Each caster of an indoor serving robot slides up and down on a strut, to soften floor strips. This part is the sliding member. Heights are from its foot, where the caster's face seats.

- Caster: M12 × 25 stem, tightened with a spanner on the caster's own hexagon, so this part must be held too.
- Guide: plain bush, bore 20 F8, with PTFE liners that need a hard, smooth partner. At rest it covers heights 18 to 98; the part rises 5 mm into it.
- On top of the guide lie a 3 mm rubber ring and a 2 mm washer of 20 mm bore. The part must hang from these against a 380 N spring.
- Blow from a strip: 520 N upward and 330 N sideways, both at the caster wheel's centre, 20 mm off the axis and 57.5 mm below the foot; their moments add.
- Four per robot, 8,000 a year.

The liners decide the material. Hardened and ground 20 mm shaft is sold by the metre to h6, so I cut it to 107 mm with an abrasive wheel and leave its skin as bought where the liners run; no grinding is needed there. At about 60 HRC that skin is too hard for common tools: the groove and the ends' chamfers are turned with CBN inserts, and the flats are milled with carbide for hardened steel.

Its core is soft enough to tap. The M12 thread is 28 mm deep, 3 mm more than the stem, so that the caster seats on the end face before the stem bottoms.

Two flats 17 mm apart take a spanner. They are 7 mm high, and the guide comes down no lower than 13 mm above the foot at full stroke, so they never reach a liner.

At the top, a 19 mm groove to DIN 471 takes a circlip, which holds the washer at height 103 against the spring.

At the flats' upper end the blow's moment is 330 N × 64.5 mm plus 520 N × 20 mm, or 32 N·m. The caster swivels, so the blow can bend the part in any direction. The worst is toward a flat's edge, where the section modulus round the thread is 539 mm³, which gives 59 N/mm²; the soft core yields at over 300.

The part in build123d (millimetres):

```python
"""Plunger. A spanner holds it by the flats at its foot while the caster is screwed in; they never enter the guide."""

import math
from build123d import *

SIDES = (-1, 1)  # the two flats, toward -y and +y
LEAD_IN = 0.5
DECK_Z = 152
CASTER_H = 90
CASTER_STEM = 25
GUIDE_BORE = 20
GUIDE_L = 80
GUIDE_FLANGE_T = 8
REBOUND_T = 3
STRUT_WASHER_T = 2
GUIDE_TOP = DECK_Z + (GUIDE_L - GUIDE_FLANGE_T) / 2
PLUNGER_CLIP = GUIDE_TOP + REBOUND_T + STRUT_WASHER_T - CASTER_H
PLUNGER_D, PLUNGER_L, PLUNGER_GROOVE, PLUNGER_FLATS, PLUNGER_FLATS_L = GUIDE_BORE - 0.01, PLUNGER_CLIP + 4, 19, 17, 7  # ground shaft, h6; groove to DIN 471


def tan(degrees):
    return math.tan(math.radians(degrees))


def rounded(points, closed=True):
    """Lines through corners (x, y), with an arc at each corner (x, y, radius)."""
    spots, corners = [Vector(p[0], p[1]) for p in points], []
    for k, (p, here) in enumerate(zip(points, spots)):
        if len(p) < 3:
            corners.append((here, None, here))
            continue
        back, on = (spots[k - 1] - here).normalized(), (spots[(k + 1) % len(spots)] - here).normalized()
        half = math.radians(back.get_angle(on)) / 2
        reach = p[2] / math.tan(half)
        corners.append((here + back * reach, here + (back + on).normalized() * (p[2] / math.sin(half) - p[2]), here + on * reach))
    edges = []
    for k, (start, middle, end) in enumerate(corners):
        following = corners[(k + 1) % len(corners)][0]
        if middle is not None:
            edges.append(Edge.make_three_point_arc(start, middle, end))
        if (closed or k < len(corners) - 1) and (following - end).length > 1e-6:
            edges.append(Edge.make_line(end, following))
    return edges


def shape(points, plane=Plane.XY):
    """A face with these corners, which looks along the plane's normal."""
    face = Face(Wire(rounded(points)))
    return plane * (face if face.normal_at().Z > 0 else -face)


def section(points):
    """Half of a round piece, with corners (radius, z), to be revolved."""
    return shape(points, Plane.XZ)


def tapped_hole(z, way, d, pitch, depth):
    """The half section of a blind hole on the axis: thread, the drill's run-out, and its point."""
    core, end = (d - pitch) / 2, z + way * (depth + 3 * pitch)
    return [(d / 2, z), (d / 2, z + way * depth), (core, z + way * depth), (core, end), (0, end + way * core / tan(59))]


r, top = PLUNGER_D / 2, PLUNGER_CLIP + 1.2
groove = [(r, top - 1.3), (PLUNGER_GROOVE / 2, top - 1.3), (PLUNGER_GROOVE / 2, top), (r, top)]
outside = [(r - LEAD_IN, 0), (r, LEAD_IN), *groove, (r, PLUNGER_L - 1), (r - 1, PLUNGER_L), (0, PLUNGER_L)]
with BuildPart() as plunger:
    revolve(section([*reversed(tapped_hole(0, 1, 12, 1.75, CASTER_STEM + 3)), *outside]), Axis.Z)
    with Locations(*[(0, s * (PLUNGER_FLATS / 2 + 2)) for s in SIDES]):
        Box(PLUNGER_D, 4, 2 * PLUNGER_FLATS_L, mode=Mode.SUBTRACT)

result = plunger.part
```
